- Closes the underside of a drone's motor-controller housing against rain and dust.
- Datum: the rotor axis, x outward along the arm.
- The housing runs from x = -84 to 46. Its side skirts hang down past the cover, with 57 mm between them.
- Six M3 housing screws: x = ±23.5 and x = -65, all at y = ±23. Round each, a 5.6 mm stop 1.25 mm high bears on the cover.
- Between the stops a soft sponge gasket, 2 mm thick when free, is squeezed to 1.25 mm round the rim.
- Below, the motor clamp's flat flange, 54 mm wide, backs the cover from x = -46 outward.
- A cable grommet made for a 20 mm hole sits at x = 26, y = 0.
- 4,000 a year.

Everything that touches this cover is flat, so a flat sheet will do: 1.5 mm 5052-H32, laser-cut and tumbled to take off the burrs. It needs no bend and no tool of its own.

- The outline is 129 x 56.4 mm with 3 mm corners. That leaves 0.3 mm to each skirt, so the cover drops in, and the skirts shield most of its long edges.
- Six 3.4 mm holes pass the M3 screws, and one 20 mm hole takes the grommet.
- The clamp's flange stiffens most of the length. Only the inboard end stands on its own, reaching 18.5 mm past its last two screws. The sponge pushes gently enough for thin sheet there; solid rubber would bend it away.
- The stops set the squeeze, so tightening the screws cannot dish the sheet into the gasket.

The model, in build123d:

```python
"""Controller cover."""

from build123d import *

CLEAR = {2.5: 2.9, 3: 3.4, 4: 4.5, 5: 5.5}                    # clearance holes
POD_SCREWS = [(x, y) for x in (-23.5, 23.5) for y in (-23, 23)]
COVER_SCREWS = [(-65, -23), (-65, 23)]
CABLE_X, CABLE_HOLE = 26, 20                                  # it passes the XT60 plug
COVER_T = 1.5
BOX_X = (-84, 46)
BOX_Y = 30
BOX_SKIRT_T = 1.5


def outline(points, radius=0, inset=0):
    """A polygon with rounded corners, drawn in by inset."""
    turning = sum(a[0] * b[1] - a[1] * b[0] for a, b in zip(points, points[1:] + points[:1]))
    with BuildSketch() as sketch:
        Polygon(*(points if turning > 0 else points[::-1]), align=None)
        if radius:
            fillet(sketch.vertices(), radius)
        if inset:
            offset(amount=-inset, kind=Kind.INTERSECTION)
    return sketch.face()


def oblong(x0, x1, y0, y1, radius=0):
    return outline([(x0, y0), (x1, y0), (x1, y1), (x0, y1)], radius)


HOUSING_SCREWS = POD_SCREWS + COVER_SCREWS


def cover_outline(inset=0):
    return oblong(BOX_X[0] + 0.5 + inset, BOX_X[1] - 0.5 - inset, BOX_SKIRT_T + 0.3 - BOX_Y + inset, BOX_Y - BOX_SKIRT_T - 0.3 - inset, 3)


with BuildPart() as cover:
    with BuildSketch():
        add(cover_outline())
        with Locations(*HOUSING_SCREWS):
            Circle(CLEAR[3] / 2, mode=Mode.SUBTRACT)
        with Locations((CABLE_X, 0)):
            Circle(CABLE_HOLE / 2, mode=Mode.SUBTRACT)
    extrude(amount=COVER_T)

result = cover.part
```
